- Job: one of two side members at the foot end of a wheeled medical table's base. It joins a castor to the base's cross member.
- Datum: the castor's vertical axis, 200 mm above the floor.
- At the datum: an upright round socket, 60 mm across, from 60 mm below to 54 mm above.
- 500 mm away: the centre line of a level cross member, a box section 50 wide and 100 high. The two centre lines meet there at a right angle, and the cross member's end is mitred at 45 degrees.
- Outer side, 120 mm from the datum: a flat pad, 116 long and 86 high, for a screen post (right side only).
- Inner side: a moving foot bar ends 103 mm from the rail's centre line.
- Load: 1,400 N upward at the castor, 2,800 N if the base rocks onto one front castor.
- Indoors, wiped with disinfectant. 300 a year.

The rail is a cantilever 500 mm long with a twisting corner at its root, so a closed section suits it. Box tube of 50 x 100 meets the cross member edge to edge in the mitre, and its sides are flat enough for the 86 mm pad.

At 2,800 N the root sees 2,800 x 0.475 = 1,330 N m. With 4 mm walls that is about 50 MPa. S355 leaves a wide reserve for the welds.

The tube is sawn twice: square at 18 mm from the castor's axis, and at 45 degrees at the other end, so that it runs to 525 mm on its long side and 475 on its short one. A 60 mm hole saw then copes the square end, so that top and bottom walls fit closely round the socket and can be welded there. One rail turned over serves the other side. It is powder-coated after welding.

The part in OpenSCAD (millimetres):

```openscad
// Fork rail.

$fn = 96;

RAIL_TUBE = [50, 100, 3, 5];
FORK_TUBE = [RAIL_TUBE[0], RAIL_TUBE[1], 4, 6];  // the same outer size, with thicker walls for the twisting corner at the cross member
FORK_Y = 500;
SOCKET_D = 60;
COPE = 18;
eps = 1;

module rounded_rectangle(wide, high, r) {
    offset(r = r)
        square([wide - 2 * r, high - 2 * r], center = true);
}

// A length of box tube along x.
module tube(size, start, end, mitres = [0, 0]) {
    wide = size[0];
    high = size[1];
    wall = size[2];
    r = size[3];
    skew = [for (mitre = mitres) wide * tan(mitre)];

    intersection() {
        translate([start - wide, 0, 0])
            rotate([90, 0, 90])
                linear_extrude(height = end - start + 2 * wide)
                    difference() {
                        rounded_rectangle(wide, high, r);
                        rounded_rectangle(wide - 2 * wall, high - 2 * wall, r - wall);
                    }
        // the mitred ends, seen from above
        linear_extrude(height = high + 2 * eps, center = true)
            polygon([
                [start - skew[0], -wide],
                [end - skew[1], -wide],
                [end + skew[1], wide],
                [start + skew[0], wide]
            ]);
    }
}

difference() {
    tube(FORK_TUBE, COPE, FORK_Y, [0, 45]);
    cylinder(h = FORK_TUBE[1] + 2 * eps, d = SOCKET_D, center = true);
}
```
